Seven HDPE guard rollers stand round a strand reel at the tail of a mining rig and keep loose turns from springing off. Design the fixed axle that carries one of them. It stands out from a 20 mm steel frame plate, which can be bored to suit. Measured from the plate's outer face, the roller takes up the first 350 mm; it has a 51 mm bore and must turn freely by hand. A 5 mm washer with an M12 bolt closes the outer end. At worst a strand pulled with 2 kN doubles back round the roller's tip, which loads it with 4 kN. Water and grit are everywhere. The yearly need is 140.

The roller's bore asks for a 50 mm shaft, which is a stock size of bright bar. Its surface is good enough for a plastic roller turned by hand, so the stub is only sawn to length and tapped.

With 4 kN at the tip, the bending at the plate is 4,000 x 353 = 1.41 million Nmm. Divided by 12,270 mm³ that is 115 MPa, about a third of what S355 yields at.

The length is 373 mm. Of that, 20 mm fills the frame plate's bore, where it is welded, and 353 mm stands out. The washer then clamps on the stub's end and leaves the roller 3 mm of end play. The M12 hole is 30 mm deep.

The weld needs room in the plate: the stub ends flush with the plate's back, and a fillet on the outer face would foul the roller, whose bore clears the stub by only 0.5 mm all round. The plate's designer is therefore asked to countersink the 50 mm bore on its outer face, 10 mm deep at 45 degrees, which opens it to 70 mm there. The weld in it is finished flush. Counting 8 mm of its depth, that weld sees 1,412,000 / (π/4 x 50² x 8) = 90 MPa.

The end play is there for warm days. HDPE grows by about 0.18 mm per metre and degree, so 20 degrees of warming lengthen the roller by 350 x 20 x 0.00018 = 1.3 mm. With only 1 mm of play it would jam between plate and washer; 3 mm is enough for 40 degrees, which take 2.5 mm.

CAD program (build123d, mm):

```python
"""Roller stub."""

from build123d import *

UP = (0, 0, 1)
DOWN = (0, 0, -1)
RIGHT = (1, 0, 0)
FORE = (0, 1, 0)
CUT = Mode.SUBTRACT
BASED = (Align.CENTER, Align.CENTER, Align.MIN)


def at(origin, axis=UP, across=None):
    """A place whose z runs along axis and whose x runs across."""
    return Plane(origin, across or (FORE if abs(Vector(axis).normalized().X) > 0.99 else RIGHT), axis).location


def drum(start, axis, d, length, mode=Mode.ADD):
    with Locations(at(start, axis)):
        Cylinder(d / 2, length, align=BASED, mode=mode)


REEL_FRAME_T = 20
ROLLER_L = 350
END_PLAY = 3  # the HDPE roller grows by 2.5 over 40 degrees
STUB_D = 50

with BuildPart() as stub:
    # Welded flush in a countersink of the plate's outer face, z = 0
    drum((0, 0, -REEL_FRAME_T), UP, STUB_D, ROLLER_L + REEL_FRAME_T + END_PLAY)
    drum((0, 0, ROLLER_L + END_PLAY), DOWN, 12, 30, CUT)

result = stub.part
```
